This pin joins a lantern's door to its body, and also has to keep the open door from swinging.

- Three upright tubes in line, each with a 2.1 mm bore. From the bottom: body 0 to 26 mm, door 26 to 108.5 mm, body 109 to 135 mm.
- The door weighs 1.1 N, with its centre 47 mm from the axis. It should stay where it is left on slopes up to 3°.
- The pin goes in from above as the last step, stays in when the lantern is carried, and can be pulled out by hand tools to take the door off.
- Nothing may stick out below the lowest tube. Above the top one the way is clear.
- The tubes are nickel silver; the pin's top shows, so it should match. No plating.
- 500 a year.

At 3° the door pulls with 1.1 × 47 × sin 3° = 2.7 Nmm, so a plain loose pin won't hold it. I make the pin its own friction spring: 1.8 mm hard-drawn nickel silver wire with two slight kinks, 26 and 109 mm up, where the door's tube meets the body's tubes.

In place, each end leans 0.6°. Over 26 mm that is 0.27 mm, just inside the bore's 0.3 mm of play. The ends are bent 2.5° further when free, so the pin presses on all three tubes. I estimate 4 Nmm of drag, to be tested; the same pressure keeps the pin from working out.

The kinks have a 20 mm radius, so the wire slides through as it is pushed in. A head 2.8 mm across and 1 mm high rests on the top tube and gives pliers a grip. The lower end finishes level with the lowest tube. Both ends are chamfered 0.4 mm, the lower one to find the bores.

The part in FreeCAD (millimetres):

```python
"""Hinge pin. Pushed in last. Two slight kinks spring it against all three knuckles, so it stays in and the door stays where it is left.
Drawn as it sits in the knuckles; it is made with each end bent 2.5° further, 3.1° in all."""

from math import cos, radians, sin, tan
import FreeCAD as App
import Part
from FreeCAD import Vector

WIRE_D, WIRE_CHAMFER = 1.8, 0.4
RUNNING_R = 1.05
WIRE_PLAY = RUNNING_R - WIRE_D / 2
KNUCKLE_L = 26
LOWER_KNUCKLE_Z = 32
UPPER_KNUCKLE_Z = 141
PIN_L = UPPER_KNUCKLE_Z + KNUCKLE_L - LOWER_KNUCKLE_Z  # one pin through all three knuckles
PIN_HEAD_D, PIN_HEAD_H = 2.8, 1
PIN_LEAN = 0.6
PIN_BEND_R = 20


def leaning(start, lean, length):
    """The point that lies so far up a line which leans inward from start."""
    return start + Vector(-length * sin(radians(lean)), 0, length * cos(radians(lean)))


PIN_KINKS = [Vector(WIRE_PLAY, 0, KNUCKLE_L), Vector(WIRE_PLAY, 0, PIN_L - KNUCKLE_L)]
PIN_LINE = [leaning(PIN_KINKS[0], 180 - PIN_LEAN, KNUCKLE_L), *PIN_KINKS, leaning(PIN_KINKS[1], PIN_LEAN, KNUCKLE_L + PIN_HEAD_H)]

bend = PIN_BEND_R * tan(radians(PIN_LEAN / 2))  # from a kink to the ends of its arc
sag = PIN_BEND_R * (1 / cos(radians(PIN_LEAN / 2)) - 1)  # from a kink to the middle of its arc
lower_arc = [
    leaning(PIN_KINKS[0], 180 - PIN_LEAN, bend),
    leaning(PIN_KINKS[0], 90 - PIN_LEAN / 2, sag),
    leaning(PIN_KINKS[0], 0, bend),
]
upper_arc = [
    leaning(PIN_KINKS[1], 180, bend),
    leaning(PIN_KINKS[1], 90 + PIN_LEAN / 2, sag),
    leaning(PIN_KINKS[1], PIN_LEAN, bend),
]
path = Part.Wire([
    Part.LineSegment(PIN_LINE[0], lower_arc[0]).toShape(),
    Part.Arc(*lower_arc).toShape(),
    Part.LineSegment(lower_arc[-1], upper_arc[0]).toShape(),
    Part.Arc(*upper_arc).toShape(),
    Part.LineSegment(upper_arc[-1], PIN_LINE[-1]).toShape(),
])

lean_x, lean_z = sin(radians(PIN_LEAN)), cos(radians(PIN_LEAN))
foot = Part.Wire([Part.Circle(PIN_LINE[0], Vector(lean_x, 0, lean_z), WIRE_D / 2).toShape()])

head = Part.makeCylinder(PIN_HEAD_D / 2, PIN_HEAD_H, PIN_LINE[-1], Vector(lean_x, 0, -lean_z))
pin = path.makePipeShell([foot], True, False).fuse(head).removeSplitter()

faces = sorted(pin.Faces, key=lambda face: face.CenterOfMass.z)
pin = pin.makeChamfer(WIRE_CHAMFER, faces[0].Edges + faces[-1].Edges)

result = pin
Part.show(result)
```
